We need the top of a welded stand for a 230 kg welding robot, 400 a year. Take the centre of its upper face as datum.

The robot's foot is 400 mm square. It is held by four M16 screws at (±160, ±160), which reach 22 mm below the face, and located by two 12 mm dowels at (182, −70) and (−70, 182). Below, the piece is welded to a square hollow column, 400 mm outside with 8 mm walls.

When the robot hits a stop, it tilts the foot by 4,700 N m, about 10 kN on one screw. The foot must sit flat within 0.2 mm after welding. Within 160 mm of the centre, the underside of the robot leaves 5 mm free above the face. Keep the weight down, and leave no sharp outer edges.

Welding will pull any plate out of flat, so the seat has to be machined afterwards. I cut the blank by laser from S235, which welds readily to the column, with 3 mm of stock on top.

The finished plate is 22 mm thick, so the M16 screws engage over their whole reach, 1.4 diameters. At 500 mm square it stands 50 mm past the column all round, which leaves room for the weld outside.

A 280 mm hole in the middle saves about 10 kg. The clamps for facing bite round that hole, so a ring out to 300 mm diameter keeps its stock. It stands 3 mm proud, inside the 5 mm left free under the robot.

Threads and dowel holes are made after facing, square to the seat. The outer edges have 0.5 mm chamfers.

The model, in CadQuery:

```python
"""Table. Its underside lies on z = 0, so the brief's datum, the centre of the upper face, is at z = 22."""

import cadquery as cq


def grid(xs, ys):
    return [(x, y) for x in xs for y in ys]


STOCK = 3  # on faces that are machined
BREAK = 0.5  # chamfer on turned edges, and on the plates of the plinth
TABLE, TABLE_T, TABLE_HOLE, PLATE_R = 500, 22, 280, 20
TABLE_RIM = 300  # round the hole, where the clamps bite, the plate keeps its stock
FOOT_BOLTS = grid((-160, 160), (-160, 160))
FOOT_BOLT_D = 16
FOOT_DOWELS = [(182, -70), (-70, 182)]
DOWEL_D = 12

plate = (
    cq.Workplane("XY")
    .rect(TABLE, TABLE)
    .extrude(TABLE_T)
    .edges("|Z")
    .fillet(PLATE_R)
    .faces("<Z or >Z")
    .edges()
    .chamfer(BREAK)
)

rim = cq.Workplane("XY", origin=(0, 0, TABLE_T)).circle(TABLE_RIM / 2).extrude(STOCK)

holes = (
    cq.Workplane("XY")
    .circle(TABLE_HOLE / 2)
    .pushPoints(FOOT_BOLTS)
    .circle(FOOT_BOLT_D / 2)
    .pushPoints(FOOT_DOWELS)
    .circle(DOWEL_D / 2)
    .extrude(TABLE_T + STOCK)
)

result = plate.union(rim).cut(holes)
```
